- Joins the jaw of a hand-held pipe cutter: a blade swings about 60° on this piece between two fixed cheeks.
- Cheeks: 8 mm over their outer faces, with a 1.8 mm slot between them and 7 mm reamed holes. Tightening must not close the slot.
- Blade: 1.5 mm thick, 7 mm hole, greased.
- Far end: M5 washer, 1 mm thick, and M5 locknut, up to 6.2 mm high.
- Head side: flat seat 13 mm across, sunk 6 mm below the grip's face; nothing may stand above that face.
- Load: 1.44 kN across the axis, from the blade.
- Must come out with an ordinary key when the blade is changed.
- Damp sites. Yearly need: 50,000.

The slot must stay free however hard the nut is tightened, so the washer seats on a shoulder rather than on the cheek. The shoulder is 8.3 mm long, 0.3 mm more than the cheeks, and 6.9 mm in diameter, so that the blade's 7 mm hole turns on it.

Shear is low: 1,440 N over two sections of 37 mm² is 19 MPa. The blade's bearing pressure is higher, 1,440 / (6.9 x 1.5) = 139 MPa, so the bolt is hardened. Cold heading from 23MnB4, then thread rolling, hardening and a black zinc-flake coating, suits 50,000 a year. Blackening alone would soon rust on damp sites. The coating is about 0.005 mm thick, which the M5 thread and the 7 mm holes have room for; where the blade wears it off, the grease keeps the damp out.

Below the shoulder, a 4.5 mm neck one pitch long leads to the M5 thread. At 17 mm under the head, the bolt passes washer and nut by at least 1.5 mm. The head is 9.5 mm across and 4.5 mm high, below the grip's face, with a socket for a 5 mm key.

CAD program (FreeCAD, mm):

```python
"""Pivot bolt."""

import math

import FreeCAD as App
import Part
from FreeCAD import Vector

PANEL_T = 8
PIVOT_D = 7
THREAD_D = 5
PITCH = 0.8
HEAD_D, HEAD_H, HEAD_R, SOCKET = 9.5, 4.5, 1, 5  # for a 5 mm key (ISO 2936)
SOCKET_DEPTH, SOCKET_POINT, SOCKET_LEAD = 2.5, 0.4, 0.25  # hexagon, cone under it, chamfer
PIT_D, PIT_DEPTH = 2.5, 3.7  # the round pit in the socket's floor
SHANK_D, SHANK_L = PIVOT_D - 0.1, PANEL_T + 0.3  # the washer seats on this shoulder, clear of the cheeks
NECK_D, THREAD_FROM, BOLT_L = 4.5, SHANK_L + PITCH, 17


def edges_at(shape, z):
    return [e for e in shape.Edges if abs(e.CenterOfMass.z - z) < 1e-6]


def socket_screw(shank, length, head_d, head_h, head_r, socket):
    """An M5 screw; shank is its profile (r, z) from the thread up to the head."""
    profile = [(0, -length), (THREAD_D / 2, -length), *shank, (head_d / 2, 0), (head_d / 2, head_h), (0, head_h)]
    wire = Part.makePolygon([Vector(r, 0, z) for r, z in profile + profile[:1]])
    screw = Part.Face(wire).revolve(Vector(0, 0, 0), Vector(0, 0, 1), 360)
    screw = screw.makeFillet(head_r, edges_at(screw, head_h))
    screw = screw.makeChamfer(PITCH / 2, edges_at(screw, -length))

    corner_r = socket / 2 / math.cos(math.pi / 6)
    corners = [
        Vector(corner_r * math.cos(i * math.pi / 3), corner_r * math.sin(i * math.pi / 3), head_h)
        for i in range(6)
    ]
    hexagon = Part.Face(Part.makePolygon(corners + corners[:1])).extrude(Vector(0, 0, -SOCKET_DEPTH))
    floor = head_h - SOCKET_DEPTH
    point = Part.makeCone(socket / 4, socket / 2 - 0.1, SOCKET_POINT, Vector(0, 0, floor - SOCKET_POINT))
    lead_r = socket / 2 + SOCKET_LEAD
    lead = Part.makeCone(lead_r / 2, lead_r, lead_r / 2, Vector(0, 0, head_h - lead_r / 2))
    return screw.cut(hexagon).cut(point).cut(lead)


shank = [(THREAD_D / 2, -THREAD_FROM), (NECK_D / 2, -THREAD_FROM), (NECK_D / 2, -SHANK_L),
         (SHANK_D / 2, -SHANK_L), (SHANK_D / 2, 0)]
pit = Part.makeCylinder(PIT_D / 2, PIT_DEPTH, Vector(0, 0, HEAD_H - PIT_DEPTH))

result = socket_screw(shank, BOLT_L, HEAD_D, HEAD_H, HEAD_R, SOCKET).cut(pit)
Part.show(result)
```
